This bar joins the left and right suspension rockers of a six-wheeled robot, so that one goes down as the other comes up. It rocks about a lengthwise pivot behind the hull.

Take the pivot as datum, with the bar level. A hub sits in its middle: pilot 32 mm in diameter and 12 mm long, flange 60 mm, with four 6.6 mm holes on a 44 mm circle at 45°. The flange lies on the bar's rear face. The fixed pivot pin has a 60 mm flange too, which stands 1 mm before the bar's front face. A ball joint hangs at each end, 119 mm from the pivot, held by an M8 screw through a 10 mm spacer against the bar's front face. Each joint pulls or pushes with up to 400 N vertically, when one rear wheel hangs free.

Two fixed rubber buffers, 20 mm in diameter, stand 52.7 mm to either side and 36.8 mm below the pivot. The bar must meet them at 14° of swing. The rockers' inner faces are 135 mm from the pivot.

Fifty a year, outdoors and wet.

The load is small, so the interfaces settle most sizes. I cut the bar from 12 mm 6061-T6 plate by laser, then machine bore and threads in one set-up so that the pivot and both joints stay in line. It is anodised black.

Twelve millimetres fills the hub's pilot and gives the M8 joint screws 1.5 diameters of thread. The hub's screws go into four tapped M6 holes, so no nuts are needed in front of the bar, where the pin's flange leaves only 1 mm.

The arms are 26 mm deep. Their lower edge then lies 13 mm under the centre line, and at 14° it touches a buffer 60 mm from the pivot, on its straight part. The rounded ends reach 132 mm, 3 mm short of the rockers.

A 64 mm disc round the bore backs the hub's flange and runs into the arms with 12 mm radii. Bending is highest where these end, 36 mm out: 400 N × 83 mm / 1,352 mm³ = 25 MPa, about a tenth of yield.

The part in CadQuery (millimetres):

```python
"""Balance bar."""

import cadquery as cq

PLATE = 12
HULL_HALF, PIN_FLANGE_T, PIVOT_HUB_L = 100, 12, 34
PIVOT_BUSH = (20, 23, 16, 30, 1)  # bore, outside, length, flange, its thickness
PIVOT_FLANGE_D = 60
PIVOT_PCD = 44
PIVOT_PILOT_D = 32
HUB_START = PIN_FLANGE_T + PIVOT_BUSH[4]
ROCKER_X = HULL_HALF + HUB_START + PIVOT_HUB_L  # outer faces
LINK_CORNER = 12
STOP_RADIUS = 60
BALANCE_H = 26
BALL_W = 12
BALL_SPACER = 10
BALANCE_HALF = ROCKER_X - PLATE - BALL_SPACER - BALL_W / 2

bar = (
    cq.Workplane("XY")
    .slot2D(2 * BALANCE_HALF + BALANCE_H, BALANCE_H)
    .extrude(PLATE)
    .union(cq.Workplane("XY").circle(PIVOT_FLANGE_D / 2 + 2).extrude(PLATE))
    .edges("|Z")
    .filter(lambda e: abs(e.Center().x) < STOP_RADIUS)
    .fillet(LINK_CORNER)
)

bar = (
    bar.faces(">Z")
    .workplane(origin=(0, 0, PLATE))
    .hole(PIVOT_PILOT_D)
    .polarArray(PIVOT_PCD / 2, 45, 360, 4)
    .hole(6)
    .pushPoints([(-BALANCE_HALF, 0), (BALANCE_HALF, 0)])
    .hole(8)
)

result = bar
```
